This is the dry housing of a pool robot that works at 2.5 m depth, 24.5 kPa. It holds a lithium battery of 140.4 x 69 x 81 mm and two 42 mm gear motors of 0.65 kg, 97 mm long; behind its 38 mm long gearhead each is 37 mm thick, up to a 35 mm encoder cap on its last 9 mm. Take the datum in the plane of the four seats it stands on, midway between the motors and under their common axis, which runs across the robot 46.2 mm up; x runs to the right seen from behind, y forward. Each gearhead's face lies 120 mm from the middle. An adapter 3.2 mm thick and 38 mm high is screwed to that face, centres in a 19 mm bore in the box's wall and stands on two feet, 27.2 mm up at (±113, ±26). Each 8 mm shaft leaves through a 608 bearing and then an 8 x 22 x 7 lip seal, from 139 to 153 mm out, and loads the bearing with up to 220 N. The battery's centre lies 55 mm behind the axis. At the rear its holder has lips to bear on, between the strips that join the cells, at x = -29.7, 9.9 and 49.5. The seats are at (±116, -71) and (±112, +37). A safety cap with a 20 mm magnet sits under the floor at (-88, -55), and a reed switch inside the box must sense it to stop the robot. A lid with boards and pump closes the top, 96 mm up, and must come off for service. We build 20,000 a year.

A lithium pack asks for a flame-retardant plastic and the water for a tight one, so the box is moulded in PC-ABS V0. It is 256 x 152 mm over the walls at the top, with 3.5 mm walls drafted by 1 degree. Ribs on the floor stiffen it against the water and cradle the battery.

The lid seals on a 2.5 mm O-ring in a groove 3.2 mm wide and 1.9 mm deep. Twelve screw bosses stand outside that groove. The bosses for motors and seats are blind, so no screw makes a leak path.

Each shaft has a neck with one 21.95 mm seat for bearing and seal. It is reamed after moulding, because a moulded bore is neither round nor parallel enough for both. A shoulder stops the bearing. A bearing can be pressed in while the box is empty, with an anvil behind the neck. A saddle carries each motor's tail, so the gearhead's mounting doesn't bear the whole motor.

The part in CadQuery (millimetres):

```python
"""Motor box. x to the right seen from behind, y forward, z up; the brief's datum lies at (0, -94.8, 28)."""

import math
import cadquery as cq

UP = (0, 0, 1)
DOWN = (0, 0, -1)
SIDES = (1, -1)


def both(places):
    """Places on the right side, and their mirror images."""
    return [(side * x, *rest) for side in SIDES for x, *rest in places]


STOUT = 3.5
DRAFT = 0.6
BOSS = 7.4
PILOT = 2.7
SMALL_BOSS = 6.2
SMALL_PILOT = 2.2
AXLE_Y, AXLE_Z = 155, 87
MODULE = 1.5
RING_TEETH = 100
DRIVE_TEETH = 18
DRIVE_CENTRES = MODULE * (RING_TEETH - DRIVE_TEETH) / 2
DRIVE_ANGLE = -12
DRIVE_Y = -AXLE_Y + DRIVE_CENTRES * math.cos(math.radians(DRIVE_ANGLE))
DRIVE_Z = AXLE_Z + DRIVE_CENTRES * math.sin(math.radians(DRIVE_ANGLE))
KEY_AT = (-88, -150)
BOX_X, BOX_Y, BOX_Z, BOX_TOP, BOX_R = 128, (-190, -38), 28, 124, 14
BOX_SCREWS = [(x, y) for x in (-74, 0, 74) for y in (BOX_Y[0] - 8, BOX_Y[1] + 8)] + both([(BOX_X + 8, y) for y in (-172, -126, -56)])
BOX_FEET = both([(116, -166), (112, -58)])
GROOVE_W = 3.2
GROOVE_H = 1.9
GEARHEAD_X, BEARING_X, SEAL_D, SEAL_W = 120, 139, 22, 7
SEAT_D = 21.95                                          # drilled and reamed, for a 608 bearing and its lip seal
ADAPTER_SIZE = 38
ADAPTER_T = 3.2
NECK_BORE = 19
EAR_Y, EAR_BACK, EAR_Z, SADDLE_X = 26, 7, DRIVE_Z - ADAPTER_SIZE / 2, 34.3      # the adapter's feet stand on blind bosses inside the box
MOTOR_BOSSES = both([(GEARHEAD_X - EAR_BACK, DRIVE_Y + way * EAR_Y) for way in SIDES])
PUMP_Y = -95
CELL_L = 65
CELL_PITCH = 19.8
SERIES = 7
PARALLEL = 4
HOLDER_D = 21.6
HOLDER_LIP = 1.5
PAPER_T = 0.5
PACK_HALF, PACK_FACE = CELL_PITCH * (SERIES - 1) / 2 + HOLDER_D / 2, CELL_L / 2 + HOLDER_LIP + PAPER_T
PACK_Y, PACK_Z = -150, BOX_Z + STOUT + HOLDER_D / 2 + CELL_PITCH * (PARALLEL - 1) / 2
PACK_TOP = 2 * PACK_Z - BOX_Z - STOUT
END_COLUMN = CELL_PITCH * (SERIES - 1) / 2
REED_AT = (KEY_AT[0] - 12, -156, 40)                    # off the cap magnet's axis, where its field runs along the reed


def lean(length, draft=DRAFT):
    return abs(length) * math.tan(math.radians(draft))


def rod(at, way, d, length):
    return cq.Solid.makeCylinder(d / 2, length, cq.Vector(*at), cq.Vector(*way))


def post(at, way, d, length, draft=DRAFT):
    """A drafted boss or core: d across at its free end, growing toward its root."""
    return cq.Solid.makeCone(d / 2, d / 2 + lean(length, draft), length, cq.Vector(*at), cq.Vector(*way))


def pilot_hole(at, way, d, depth):
    """A drafted core pin for a thread-forming screw."""
    return cq.Solid.makeCone(d / 2 + 0.06, d / 2 + 0.06 - lean(depth), depth, cq.Vector(*at), cq.Vector(*way))


def contour(plan, r=0.0, grow=0.0, z=0.0):
    """A rectangle (x0, x1, y0, y1) with corners of radius r, moved outward by grow."""
    x0, x1, y0, y1 = plan
    sketch = cq.Sketch().rect(abs(x1 - x0) + 2 * grow, abs(y1 - y0) + 2 * grow)
    if r:
        sketch = sketch.vertices().fillet(r + grow)
    return sketch.moved(cq.Location(cq.Vector((x0 + x1) / 2, (y0 + y1) / 2, z)))


def prism(plan, z0, z1, draft=0.0, r=0.0, grow=0.0):
    """An outline at z0, extruded to z1; it narrows by its draft on the way."""
    first = contour(plan, r, grow, z0)
    if draft:
        last = contour(plan, r, grow - lean(z1 - z0, draft), z1)
        return cq.Workplane("XY").placeSketch(first, last).loft(ruled=True).val()
    return cq.Workplane("XY").placeSketch(first).extrude(z1 - z0).val()


def rib(a, b, z0, z1, t):
    """A drafted rib from a to b, along x or y, t thick at its root z0."""
    (x0, x1), (y0, y1) = sorted((a[0], b[0])), sorted((a[1], b[1]))
    if x0 == x1:
        x0, x1 = x0 - t / 2, x1 + t / 2
    else:
        y0, y1 = y0 - t / 2, y1 + t / 2
    return prism((x0, x1, y0, y1), z0, z1, DRAFT)


def group(solids):
    """Several solids, to be added or cut together."""
    return cq.Workplane("XY").newObject(solids)


BOX_PLAN = (-BOX_X, BOX_X, *BOX_Y)
FLANGE_W, FLANGE_T = 4.2, 4
HOLDER_LIPS = [2 * k * CELL_PITCH - END_COLUMN - CELL_PITCH / 2 for k in range(4)] + [END_COLUMN + CELL_PITCH / 2]      # between the strips


def box_flange(z0, z1):
    """The outline that box and lid share: a rim with an ear for each screw."""
    flange = cq.Workplane(obj=prism(BOX_PLAN, z0, z1, r=BOX_R, grow=FLANGE_W))
    ear = (
        cq.Workplane("XY")
        .polyline([(-6, -7), (6, -7), (4.4, 4.4), (-4.4, 4.4)])
        .close()
        .extrude(z1 - z0)
        .edges("|Z and >Y")
        .fillet(4)
    )
    for x, y in BOX_SCREWS:
        if abs(x) > BOX_X:
            angle = -90 if x > 0 else 90
        else:
            angle = 0 if y > PUMP_Y else 180
        flange = flange.union(ear.rotate((0, 0, 0), (0, 0, 1), angle).translate((x, y, z0)))
    return flange


floor, boss_end, front = BOX_Z + STOUT, BEARING_X + 2 * SEAL_W, PACK_Y + PACK_FACE + 1.3

box = cq.Workplane(obj=prism(BOX_PLAN, BOX_TOP, BOX_Z, 1, BOX_R)).faces("<Z").edges().fillet(4)
box = box.union(box_flange(BOX_TOP - FLANGE_T, BOX_TOP))
box = box.union(group([post((x, y, BOX_TOP - 14), UP, BOSS, 11) for x, y in BOX_SCREWS]))
box = box.cut(group([prism(BOX_PLAN, BOX_TOP + 1, floor, 1, BOX_R, -STOUT)]))
groove = group([prism(BOX_PLAN, BOX_TOP - GROOVE_H, BOX_TOP + 1, r=BOX_R, grow=GROOVE_W - 1)]).cut(
    group([prism(BOX_PLAN, BOX_TOP - 3, BOX_TOP + 2, r=BOX_R, grow=-1)])
)
box = box.cut(groove)

for side in SIDES:      # gearhead seat, and the neck for bearing and lip seal
    out = (side, 0, 0)
    seat = (side * (GEARHEAD_X + ADAPTER_T - lean(DRIVE_Z - floor + 1)), side * (BOX_X - 1.8), DRIVE_Y - 20, DRIVE_Y + 20)
    box = box.union(group([prism(seat, floor - 1, DRIVE_Z + ADAPTER_SIZE / 2, DRAFT)]))
    box = box.union(group([post((side * boss_end, DRIVE_Y, DRIVE_Z), (-side, 0, 0), SEAL_D + 5, boss_end - BOX_X + 3)]))
    neck = (
        cq.Workplane(cq.Plane(origin=(0, DRIVE_Y, DRIVE_Z), xDir=(0, 1, 0), normal=(0, 0, -side)))
        .polyline([(0, GEARHEAD_X), (NECK_BORE / 2, GEARHEAD_X), (NECK_BORE / 2 + 0.2, BEARING_X - 0.75), (SEAT_D / 2, BEARING_X),
                   (SEAT_D / 2, boss_end - 0.6), (SEAL_D / 2 + 0.5, boss_end), (0, boss_end)])
        .close()
        .revolve(360, (0, 0, 0), (0, 1, 0))
    )
    box = box.cut(neck)
    saddle = group([rib((side * SADDLE_X, front), (side * SADDLE_X, DRIVE_Y + 16), floor - 1, DRIVE_Z - 14, 2)])      # saddle under the motor's tail
    box = box.union(saddle.cut(group([rod((0, DRIVE_Y, DRIVE_Z), out, 37.1, 50)])))

for x, y in MOTOR_BOSSES:
    box = box.union(group([
        post((x, y, EAR_Z), DOWN, BOSS, EAR_Z - floor + 1),
        rib((x, y), (math.copysign(BOX_X - 3.5, x), y), floor - 1, EAR_Z - 2, 2),
    ]))
    box = box.cut(group([
        pilot_hole((x, y, EAR_Z), DOWN, PILOT, 12),
        post((x, y, EAR_Z - 15.5), DOWN, 3.2, EAR_Z - 15.5 - BOX_Z, 1),
    ]))

box = box.union(group([
    *(post((x, y, BOX_Z + 14), DOWN, BOSS, 12) for x, y in BOX_FEET),
    post(REED_AT, DOWN, SMALL_BOSS, 10),
    *(rib((x, BOX_Y[0] + 3.5), (x, BOX_Y[1] - 3.5), floor - 1, floor + 21, 2.6) for x in (PACK_HALF + 1.5, -PACK_HALF - 1.5)),       # battery cradle, and ribs against the water's pressure
    *(rib((x, BOX_Y[0] + 2), (x, PACK_Y - 18), floor - 1, PACK_TOP - 9, 2.6) for x in (PACK_HALF + 1.5, -PACK_HALF - 1.5)),
    *(rib((x, BOX_Y[0] + 2), (x, PACK_Y - PACK_FACE - 0.1), floor - 1, PACK_TOP - 5, 2.8) for x in HOLDER_LIPS[1:-1]),       # these bear on the holder's lips, clear of the strips
    rib((3.5 - BOX_X, front), (BOX_X - 3.5, front), floor - 1, floor + 20, 2.2),
    *(rib((x, front), (x, BOX_Y[1] - 3.5), floor - 1, floor + 16, 2) for x in (-48, -20, 20, 48)),
]))
box = box.cut(group([
    *(pilot_hole((x, y, BOX_TOP), DOWN, PILOT, 12) for x, y in BOX_SCREWS),
    *(pilot_hole((x, y, BOX_Z), UP, PILOT, 12) for x, y in BOX_FEET),
    rod(REED_AT, DOWN, SMALL_PILOT, 9),
]))

result = box
```
